A pinch roller presses a 20.4 mm pressure hose against a driven roller with 1,250 N while the hose runs at 0.25 m/s. This part is the roller's core. Outside it carries a polyurethane tyre 120 mm in diameter and 36 mm wide. The tyre has a round groove in its middle, whose floor is at 55 mm radius, and it should be about 7 mm thick everywhere, so that it yields evenly. The tyre must neither creep round nor peel off at its sides. Inside, the core runs on two sealed 6202 bearings, 15 x 35 x 11 mm, with their outer faces 36 mm apart and a 20 mm spacer tube between the inner rings. Water reaches everything. Fifty cores are used a year.

To keep the tyre evenly thick, the core has to follow the groove. Its rim is 106 mm in diameter and narrows to 96 mm at the middle, so there is 7 mm of polyurethane both under the hose and at the shoulders.

It is turned from 6061 and anodised. The tyre is moulded straight onto the rim, which is knurled for the bond. The waist keeps it from sliding off sideways. At both faces the rim steps down to 96 mm for a width of 2 mm, so the tyre wraps round the edge and has no exposed corner to peel from.

The bearing seats are 11 mm deep and 0.012 mm under size, a light press that suits metal. Between them a 30 mm bore leaves a land for the outer rings and clears the spacer. The second seat is cut in soft jaws that hold the finished rim.

The model, in FreeCAD:

```python
"""Idler hub."""

import FreeCAD as App
import Part
from FreeCAD import Vector

FEED_R = 65
FEED_D = 120
FEED_W = 36
TYRE_T, TYRE_LIP = 7, 2  # the tyres are moulded and bonded onto knurled, waisted hubs, and reach round their rims
IDLER_FLOOR = FEED_R - 10  # of an idler's round groove
B6202 = (15, 35, 11, 21.4)


def half_section(*corners):
    """The (radius, z) section of a turned piece."""
    points = [Vector(r, 0, z) for r, z in corners]
    return Part.Face(Part.makePolygon(points + points[:1]))


def wheel_bore(width, tight):
    """The inside of a wheel on two 6202 bearings, from z = width down to 0."""
    r, deep, land = (B6202[1] - tight) / 2, B6202[2], 15
    return [(r + 0.5, width), (r, width - 0.5), (r, width - deep), (land, width - deep), (land, deep), (r, deep), (r, 0.5), (r + 0.5, 0)]


FEED_HUB, HUB_FACE_R = FEED_D - 2 * TYRE_T, IDLER_FLOOR - TYRE_T
HUB_STEP = [(HUB_FACE_R, 0), (HUB_FACE_R, TYRE_LIP), (FEED_HUB / 2, TYRE_LIP)]
IDLER_WAIST = [(FEED_HUB / 2, 6), (HUB_FACE_R, 14), (HUB_FACE_R, FEED_W - 14), (FEED_HUB / 2, FEED_W - 6)]
IDLER_RIM = [*HUB_STEP, *IDLER_WAIST, *[(r, FEED_W - z) for r, z in HUB_STEP[::-1]]]

hub = half_section(*IDLER_RIM, *wheel_bore(FEED_W, 0.012)).revolve(Vector(0, 0, 0), Vector(0, 0, 1), 360)

result = hub
Part.show(result)
```
